The fixed pin carries the sheave of a ship's cargo block between two side shells. Datum: mid-length, z along the axis both ways.

- Two bearing inner rings, 75 mm bore, press on it with 89 kN each, near z ±18. Sleeves of the same bore run on to z ±42.
- Shell bores, 56 mm, hold it from z ±42 to ±54. Each has an 8 mm keyway to radius 35 on the unloaded side, as far as z 50.
- At each end a 4 mm washer, 46 mm bore, seats at z 54, under an M45 × 1.5 nut 11 mm high.
- It must neither turn nor slide out.
- Grease enters at one end by an M8 × 1 nipple that stands 10 mm high and must be safe from knocks. It must reach the gap between the inner rings, z ±2.5.
- Proof load is double. Salt water reaches the ends.
- 1,000 a year.

Salt water reaches the journals, and a ground fit leaves no room for a thick zinc coat, so the pin is stainless 316, turned, drilled and ground.

The 74.97 mm seat ends at z ±41.7. It can't pass the 56 mm bores, so the pin is captive with 0.3 mm to spare at each end. Bending at mid-length is 89,000 × 30 / 41,400 = 64 N/mm²; shear in the 55.97 mm journals is 37 N/mm².

A 6 mm hole, 12 mm deep at z −46, takes a 16 mm dowel that stands 4 mm proud in the keyway. This stops the pin turning and keeps the grease cross hole square to the load, on the neutral axis.

That cross hole is 8 mm, wide enough to deburr the end of the 7 mm passage through it. The nipple sits in a well 15 mm deep, 5 mm below the pin's end. Each M45 thread starts from a relief.

The part in CadQuery (millimetres):

```python
"""Centre pin."""

import cadquery as cq

LEAD = 0.5
PIN_D, PIN_SEAT_Z, PIN_LEAD = 74.97, 41.7, 1.5  # seat of the cones, captive between the shells
JOURNAL_D = 55.97
PIN_SHOULDER = 53.5
KEY_D, KEY_L, KEY_PROUD, KEY_Z = 6, 16, 4, 46  # dowel that stops the pin from turning
PIN_END = 69
PIN_THREAD = 45
PIN_RELIEF_D = 42.6
PIN_RELIEF_L = 2.5
GREASE_THREAD, GREASE_D, GREASE_TAP_L = 8, 7, 8  # for a DIN 71412 fitting, M8 x 1
GREASE_CROSS_D, GREASE_PAST = 8, 5  # cross hole to the bearings, wide enough to deburr the passage's end through it
PIN_WELL_D = 20
PIN_WELL_L = 15
KEY_HOLE_L = KEY_L - KEY_PROUD  # the key stands on the hole's floor


def both_ends(points):
    """The points, and back along their mirror image below z = 0."""
    return points + [(r, -z) for r, z in points[::-1]]


seat, journal, relief, thread = PIN_D / 2, JOURNAL_D / 2, PIN_RELIEF_D / 2, PIN_THREAD / 2
pin = (
    cq.Workplane("XZ")
    .polyline(both_ends([(0, PIN_END), (thread - 1.2, PIN_END), (thread, PIN_END - 1.2), (thread, PIN_SHOULDER + PIN_RELIEF_L),
                         (relief, PIN_SHOULDER + PIN_RELIEF_L), (relief, PIN_SHOULDER), (journal - LEAD, PIN_SHOULDER),
                         (journal, PIN_SHOULDER - LEAD), (journal, PIN_SEAT_Z), (seat - PIN_LEAD, PIN_SEAT_Z),
                         (seat, PIN_SEAT_Z - PIN_LEAD)]))
    .close()
    .revolve(360, (0, 0, 0), (0, 1, 0))
)
pin = (
    pin.edges("%CIRCLE")
    .filter(lambda e: abs(e.radius() - journal) < 0.01 and abs(abs(e.Center().z) - PIN_SEAT_Z) < 0.01)
    .fillet(0.8)
)

# well and thread of the grease fitting; passage to the bearings
pin = (
    pin.faces(">Z").workplane(origin=(0, 0, PIN_END))
    .cboreHole(GREASE_THREAD, PIN_WELL_D, PIN_WELL_L, PIN_WELL_L + GREASE_TAP_L)
    .faces(">Z").workplane(origin=(0, 0, PIN_END))
    .hole(GREASE_D, PIN_END)
)

# the key keeps the cross hole level, on the neutral axis
cross_hole = cq.Workplane("YZ", origin=(seat, 0, 0)).circle(GREASE_CROSS_D / 2).extrude(-(seat + GREASE_PAST))
key_hole = cq.Workplane("XZ", origin=(0, journal, -KEY_Z)).circle(KEY_D / 2).extrude(KEY_HOLE_L)

result = pin.cut(cross_hole).cut(key_hole)
```
